Under a window robot this wheel carries a snap-off cleaning pad, turns it with up to 2 N m either way, and lets air from the pad's cloth pass up into the body. On its axis, with z from the glass, a hexagonal shaft 11 across flats at z 19, its corners rounded to 0.8, narrows 0.6° a side to 10.85 at its end at z 12, which is chamfered 0.4 and has an M4 thread open downward, and a felt ring of radius 39.5 to 44.5 hangs down to z 16 round an air port between radii 29 and 38. The pad's ring has a cone seat 35° to the axis, of radius 48.9 at z 6.5, a collar of radius 50.15, and six tabs at 60°, 8.6 wide at z 4.7 and tapering 4° a side, whose barbs hook 0.8 mm inward over an edge at z 15 and radius 48.9; the cloth's inner face is at z 2, suction loads the wheel with 33 N, and 200,000 are needed a year.

Air and torque both have to cross the same disc. I cut twelve windows in it between radii 20 and 40.5 and leave spokes 4 mm wide. At the peak, 2 N m at a radius of 20 mm is 100 N, or 8.3 N a spoke. A rib under each spoke stiffens it and ends at z 3.5, 1.5 mm above the cloth.

The disc is 2 mm thick, moulded in ABS. Its hexagonal socket narrows with the shaft, has 0.16 mm of play on it and is braced by a gusset at each corner.

Outside the windows a narrow collar rises to z 16.4. It presses 0.4 mm into the felt, and its 0.9 mm edge keeps the drag low.

The rim carries the matching cone, so the pad centres itself and seals there. Six slots, flared toward the glass, lead the tabs in, and the barbs catch on the rim's top edge at z 15.

The model, in CadQuery:

```python
"""Wheel."""

import math
import cadquery as cq

WIDTH = 144
END_R = WIDTH / 2
DRAFT = 0.6
SHUT_OFF = 4  # the lean of an opening's edge where the mould's halves shut on each other
ROOT_R = 0.6
WALL = 2
BASE_Z = 19
HEX_AF = 11
RING_Z = 6.5
RING_T = 1.8
SEAT_R = 48.9
SEAT_CONE = 35
NOSE_R = 47.4
TABS = 6
TAB_W = 8.6
SLOT_FLARE = 4
WHEEL_R, WHEEL_Z, WHEEL_RIM_Z, WHEEL_RIBS, RIB_T = 50, 12, 15, 12, 1.4
WHEEL_EYE_R, WHEEL_HUB_Z, WHEEL_SEAT_Z, WHEEL_RIB_Z = 20, 18.4, 9.5, 3.5
AIR_WINDOW_R, AIR_WINDOW_CORNER, SPOKE_W = 40.5, 2, 4
HEX_CORNER_R = 0.8
POCKET_R = 0.3
SEAL_R0, SEAL_R1, SEAL_T, SEAL_SQUEEZE, SEAL_LIP = 39.5, 44.5, 3, 0.4, 0.9


def tan(degrees):
    return math.tan(math.radians(degrees))


def turned(profile):
    """Revolves a profile of (radius, z) corners about Z."""
    return cq.Workplane("XZ").polyline(profile).close().revolve(360, (0, 0, 0), (0, 1, 0))


def turn(body, degrees):
    """Turns a body about Z."""
    return body.rotate((0, 0, 0), (0, 0, 1), degrees)


def post(d, z0, z1, draft=DRAFT):
    """A round post that stands on z0 and is d across at its tip z1."""
    return turned([(0, z0), (d / 2 + abs(z1 - z0) * tan(draft), z0), (d / 2, z1), (0, z1)])


def level_edges(z, reach=WHEEL_R):
    """Selects the edges that lie on the level z, no farther out than the reach."""
    return cq.selectors.BoxSelector((-reach, -reach, z - 0.1), (reach, reach, z + 0.1), boundingbox=True)


def radial_rib(profile, thickness, root_z, tip_z):
    """A drafted rib along +X with a profile of (radius, z) corners."""
    root = thickness / 2
    tip = root - abs(tip_z - root_z) * tan(DRAFT)
    blade = (
        cq.Workplane("YZ")
        .polyline([(-root, root_z), (root, root_z), (tip, tip_z), (-tip, tip_z)])
        .close()
        .extrude(END_R)
    )
    return blade.intersect(cq.Workplane("XZ").polyline(profile).close().extrude(thickness, both=True))


def hexagon_diameter(across_flats):
    return across_flats / math.cos(math.radians(30))


def on_cone(r):
    """A corner on the cone that leads the ring onto the wheel and seals it there."""
    return r, RING_Z + (r - SEAT_R) / tan(SEAT_CONE)


def curved_key(section, face):
    """A (radius, z) section round the axle, cut to a (width, z) outline that faces +X."""
    outline = [(w / 2, z) for w, z in face] + [(-w / 2, z) for w, z in face[::-1]]
    key = cq.Workplane("YZ").polyline(outline).close().extrude(END_R)
    return key.intersect(turn(turned(section), 180))


def tab_width(z):
    """The ring's tabs taper from the root."""
    return TAB_W - 2 * (z - RING_Z + RING_T) * tan(SHUT_OFF)


def make_air_windows():
    """The windows in the wheel's disc. The spokes between them lie over the ribs and carry the torque."""
    floor = (0, 0, WHEEL_Z - WALL)
    spokes = (
        cq.Workplane("XY", origin=floor)
        .polarArray((WHEEL_EYE_R + AIR_WINDOW_R) / 2, 0, 360, WHEEL_RIBS)
        .rect(WHEEL_R / 2, SPOKE_W)
        .extrude(WALL)
    )
    windows = (
        cq.Workplane("XY", origin=floor)
        .circle(AIR_WINDOW_R)
        .circle(WHEEL_EYE_R)
        .extrude(WALL)
        .cut(spokes)
        .edges("|Z")
        .fillet(AIR_WINDOW_CORNER)
    )
    return turn(windows, 180 / WHEEL_RIBS)


def make_hub():
    """The hexagon's socket, braced to the eye by a gusset at each corner."""
    hub = (
        cq.Workplane("XY", origin=(0, 0, WHEEL_Z))
        .polygon(6, hexagon_diameter(HEX_AF + 2 * WALL + 0.6))
        .extrude(WHEEL_HUB_Z - WHEEL_Z, taper=DRAFT)
    )
    gusset = radial_rib(
        [(7, WHEEL_Z), (WHEEL_EYE_R - 1, WHEEL_Z), (WHEEL_EYE_R - 1, WHEEL_Z + 1), (7, WHEEL_HUB_Z - 0.5)],
        RIB_T, WHEEL_Z, BASE_Z,
    )
    for i in range(6):
        hub = hub.union(turn(gusset, i * 60))
    # The long upright edges are those between the gussets and the hexagon
    hub = hub.edges().filter(lambda e: e.Length() > 2 and abs(e.tangentAt(0).z) > 0.9).fillet(ROOT_R)
    hub = hub.union(post(2 * WHEEL_EYE_R - 0.4, WHEEL_Z, WHEEL_Z - WALL / 2, 0))
    return hub.edges(level_edges(WHEEL_Z, WHEEL_EYE_R - 0.5)).fillet(ROOT_R)


def make_wheel():
    seal_r, seal_z, rim, nose_z = (SEAL_R0 + SEAL_R1) / 2, BASE_Z - SEAL_T + SEAL_SQUEEZE, NOSE_R - 1, on_cone(NOSE_R)[1]

    # Disc with its conical rim and its sealing collar; the air passes between collar and eye
    wheel = turned([
        (0, WHEEL_Z - WALL), (rim, WHEEL_Z - WALL), (rim + 0.1, nose_z), on_cone(NOSE_R), on_cone(WHEEL_R - 0.05),
        (WHEEL_R, WHEEL_Z), (WHEEL_R - 0.05, WHEEL_RIM_Z), (WHEEL_R - 2.3, WHEEL_RIM_Z), (WHEEL_R - 2.4, WHEEL_Z),
        (seal_r + 1.1, WHEEL_Z), (seal_r + SEAL_LIP / 2, seal_z), (seal_r - SEAL_LIP / 2, seal_z),
        (seal_r - 1.1, WHEEL_Z), (0, WHEEL_Z),
    ])
    wheel = (
        wheel.edges("%CIRCLE")
        .filter(lambda e: abs(e.Center().z - WHEEL_Z) < 0.01 and seal_r + 1 < e.radius() < WHEEL_R - 2)
        .fillet(ROOT_R)
    )

    # Axle post and ribs under the disc
    braces = post(14, WHEEL_Z, WHEEL_RIB_Z)
    rib = radial_rib(
        [(6, WHEEL_Z), (6, WHEEL_RIB_Z), (WHEEL_R - 11, WHEEL_RIB_Z), (rim + 0.6, nose_z + 0.5), (rim + 0.6, WHEEL_Z)],
        RIB_T + 0.2, WHEEL_Z, 0,
    )
    for i in range(WHEEL_RIBS):
        braces = braces.union(turn(rib, i * 360 / WHEEL_RIBS))
    wheel = wheel.union(turn(braces, 180 / WHEEL_RIBS))
    wheel = wheel.edges(level_edges(WHEEL_Z - WALL)).fillet(ROOT_R)
    wheel = wheel.cut(make_air_windows()).union(make_hub())

    # Hexagon socket, narrowing toward its floor
    socket = (
        cq.Workplane(cq.Plane((0, 0, WHEEL_HUB_Z), (1, 0, 0), (0, 0, -1)))
        .polygon(6, hexagon_diameter(HEX_AF + 0.15 - 2 * HEX_CORNER_R))
        .offset2D(HEX_CORNER_R)
        .extrude(WHEEL_HUB_Z - WHEEL_Z, taper=DRAFT)
        .faces("<Z")
        .edges()
        .fillet(POCKET_R)
    )
    wheel = wheel.cut(socket)
    mouth = wheel.faces(">Z").val().innerWires()[0]
    wheel = wheel.newObject(mouth.Edges()).chamfer(0.4)

    # Stepped bore from below
    seat_r = 5 - (WHEEL_SEAT_Z - WHEEL_RIB_Z) * tan(DRAFT)
    bore = (
        turned([(0, WHEEL_RIB_Z), (5, WHEEL_RIB_Z), (seat_r, WHEEL_SEAT_Z), (0, WHEEL_SEAT_Z)])
        .faces(">Z")
        .edges("%CIRCLE")
        .fillet(POCKET_R)
    )
    wheel = wheel.cut(bore)
    wheel = wheel.cut(cq.Workplane("XY", origin=(0, 0, WHEEL_SEAT_Z)).circle(4.4 / 2).extrude(WHEEL_Z - WHEEL_SEAT_Z))

    # Six slots in the rim, flared toward the glass, in which the ring's tabs run and catch
    low, high, wide = RING_Z - 1, WHEEL_RIM_Z + 1, tab_width(WHEEL_Z) + 0.3
    slot = curved_key(
        [(SEAT_R - 0.04, low), (SEAT_R + 0.03, WHEEL_Z), (SEAT_R - 0.01, high), (WHEEL_R + 1, high), (WHEEL_R + 1, low)],
        [(wide + 2 * SLOT_FLARE + 2, low), (wide, WHEEL_Z), (wide + 0.1, high)],
    )
    for i in range(TABS):
        wheel = wheel.cut(turn(slot, i * 360 / TABS))
    return wheel


result = make_wheel()
```
